Under the elbow of a lifting arm sits a brake that springs apply and air at 6.5 bar releases. This part is its air cylinder, 12 a year.

Depths run down from the fork plate's flat underside, on the swivel's axis.

- The plate is 160 mm across and takes four M6 screws on a 138 mm circle, at 45 degrees to the arm.
- The piston is 125 mm across and 8 mm thick, its upper face at depth 8. It moves 0.75 down when released, and creeps up by 2.84 as the lining, on a cone of 25 degrees to the axis, wears by 1.2. Air enters above it, through a bore in the piston's own stem.
- Four 7.95 mm pins on an 83 mm circle, in line with and square to the arm, slide from the piston into the plate. Each is sealed by an O-ring 8 x 1.5.
- A cover, 150 mm across, seats at depth 20 with a 2 mm spigot in the cylinder. The springs and the released piston push it down with up to 7.8 kN.
- A hose clip stands 155 mm from the axis.

The body is a shallow cup, turned from 6061-T6 bar; its holes and O-ring seats follow on the mill. Aluminium keeps weight off the end of the arm, and the stresses are low.

The cup is 20 mm high with a 125 mm bore. Its closed end is only 5 mm thick: air presses it flat against the fork plate, which backs it. That leaves 3 mm above a new piston and only 0.16 mm above a worn one. With more wear than that the piston would rest on the closed end and the brake would lose its grip, so the lining must be changed by then.

The pins pass through 8.2 mm holes. Each O-ring lies in a seat 10.4 mm across and 2 mm deep, open toward the plate, so the plate closes it and no groove has to be cut inside a hole.

Four 6.6 mm holes let the cover's screws run through into the plate. They carry about 2 kN each, and 3.2 mm of wall remains between them and the bore. The outside is 186 mm across, with 2.5 mm chamfers.

The part in CadQuery (millimetres):

```python
"""Blue brake body, drawn upside down: z is the depth below the fork plate."""

import cadquery as cq

BLUE_D = 186
BRAKE_H = 20
BRAKE_ROOF = 5
BRAKE_BOLT_R = 69
PISTON_D = 125
PUSH_R = 41.5
PUSH_D = 8

GLAND_SEAT_D, GLAND_SEAT = 10.4, 2  # for O-rings 8 x 1.5
outer = BLUE_D
edge = 2.5

part = (
    cq.Workplane("XY")
    .circle(outer / 2)
    .extrude(BRAKE_H)
    .faces("<Z or >Z")
    .edges()
    .chamfer(edge)
    .faces(">Z")
    .workplane(origin=(0, 0, BRAKE_H))
    .circle(PISTON_D / 2)
    .cutBlind(BRAKE_ROOF - BRAKE_H)
    .faces(">Z")
    .edges(cq.selectors.RadiusNthSelector(0))
    .chamfer(1)
)

part = (
    part.copyWorkplane(cq.Workplane("XY"))
    .polarArray(BRAKE_BOLT_R, 45, 360, 4)
    .circle(6.6 / 2)
    .cutBlind(BRAKE_H)
    .polarArray(PUSH_R, 0, 360, 4)
    .circle((PUSH_D + 0.2) / 2)
    .cutBlind(BRAKE_ROOF)
    .polarArray(PUSH_R, 0, 360, 4)
    .circle(GLAND_SEAT_D / 2)
    .cutBlind(GLAND_SEAT)
)

result = part
```
